Two wires share one pole of a push-in terminal, often of different sizes, from 0.5 to 2.5 mm². This part must hold each of them by itself, against a 40 N pull at 1.5 mm², and let both go when a plunger presses it.

It sits in a folded metal bar 6.8 wide. From the bar's front end and inner floor: the floor runs back to 11.8, where a bend begins, and the contact face above is at 7.2. Wires enter from the front at x ±2.2, height 6.4. The plunger is 2 wide, comes down on the centreline between 3.8 and 4.6 behind the front end, and opens the clamp by 1.85. There is a wall in front of the bar to lean on.

It must spring back fully after each release, in air up to 55 °C. Order quantity: 80,000 a year, two in each product.

A single leaf would be held off a thin wire by a thick one beside it. So the upper arm is split by a 0.5 mm slit into two fingers, each 3.15 mm wide. The slit runs on round the front fold and into the floor leg, which lets each finger flex on its own. The plunger spans the slit and presses both.

The part is stamped from hard 301 stainless, 0.3 mm thick, with a 1.4 mm inner radius at the fold. Its floor leg lies flat in the bar, and the fold leans on the front wall.

The fingers rise at 24°, which lets a wire push them aside. The last 2 mm steepens to 50°, and its cut edge stays sharp, so a pull on the wire makes it bite harder. That grip must be proved on samples. At full opening the stress is estimated close to the strip's limit, so the plunger's travel needs a firm stop.

The part in CadQuery (millimetres):

```python
"""Clamp spring. The slit gives each wire a finger of its own, which presses 1.5 mm2 with about 4.5 N; its steep tip bites against a pull."""

from math import cos, radians, sin, tan
import cadquery as cq

BAR_W = 6.8
BAR_T = 0.8
BAR_R = 0.8
BAR_GAP = 7.2
BAR_L = 13.4
CLAMP_T = 0.3
CLAMP_R = 1.4
CLAMP_ANGLE = 24
CLAMP_SLIT = 0.5
CLAMP_SLIT_END = 7
BITE_ANGLE, BITE_L = 50, 2
CLAMP_SLOPE, BITE_SLOPE = radians(CLAMP_ANGLE), radians(BITE_ANGLE)
CLAMP_APEX = CLAMP_R + CLAMP_T - (CLAMP_R + CLAMP_T / 2) / tan(CLAMP_SLOPE / 2)
KNEE_RISE = BAR_GAP - CLAMP_T / 2 * (1 + cos(BITE_SLOPE)) - BITE_L * sin(BITE_SLOPE)
KNEE = (CLAMP_APEX + KNEE_RISE / tan(CLAMP_SLOPE), CLAMP_T / 2 + KNEE_RISE)


def polar(center, radius, angle):
    """The (y, z) point at a radius and an angle in degrees from a centre."""
    return center[0] + radius * cos(radians(angle)), center[1] + radius * sin(radians(angle))


outer_r = CLAMP_R + CLAMP_T
foot = BAR_L - BAR_T - BAR_R
tip = polar(KNEE, BITE_L, BITE_ANGLE)
mid_angle = (CLAMP_ANGLE + BITE_ANGLE) / 2

# Centres of the two bends
bend = (outer_r, outer_r)
knee = polar(KNEE, (CLAMP_R + CLAMP_T / 2) / cos((BITE_SLOPE - CLAMP_SLOPE) / 2), mid_angle + 90)

clamp = (
    cq.Workplane("YZ")
    .moveTo(foot, 0)
    .lineTo(outer_r, 0)
    .threePointArc((0, outer_r), polar(bend, outer_r, CLAMP_ANGLE + 90))
    .lineTo(*polar(knee, CLAMP_R, CLAMP_ANGLE - 90))
    .threePointArc(polar(knee, CLAMP_R, mid_angle - 90), polar(knee, CLAMP_R, BITE_ANGLE - 90))
    .lineTo(*polar(tip, CLAMP_T / 2, BITE_ANGLE + 90))
    .lineTo(*polar(tip, CLAMP_T / 2, BITE_ANGLE - 90))
    .lineTo(*polar(knee, outer_r, BITE_ANGLE - 90))
    .threePointArc(polar(knee, outer_r, mid_angle - 90), polar(knee, outer_r, CLAMP_ANGLE - 90))
    .lineTo(*polar(bend, CLAMP_R, CLAMP_ANGLE + 90))
    .threePointArc((CLAMP_T, outer_r), (outer_r, CLAMP_T))
    .lineTo(foot, CLAMP_T)
    .close()
    .extrude(BAR_W / 2, both=True)
)

# The slit ends in the foot but runs out through the tip
foot_slit = (
    cq.Workplane("XY")
    .box(CLAMP_SLIT, CLAMP_SLIT_END + 1, BAR_GAP + 1, centered=(True, False, False))
    .translate((0, -1, -1))
)
finger_slit = (
    cq.Workplane("XY")
    .box(CLAMP_SLIT, BAR_L + 1, BAR_GAP, centered=(True, False, False))
    .translate((0, -1, 1))
)

result = clamp.cut(foot_slit).cut(finger_slit)
```
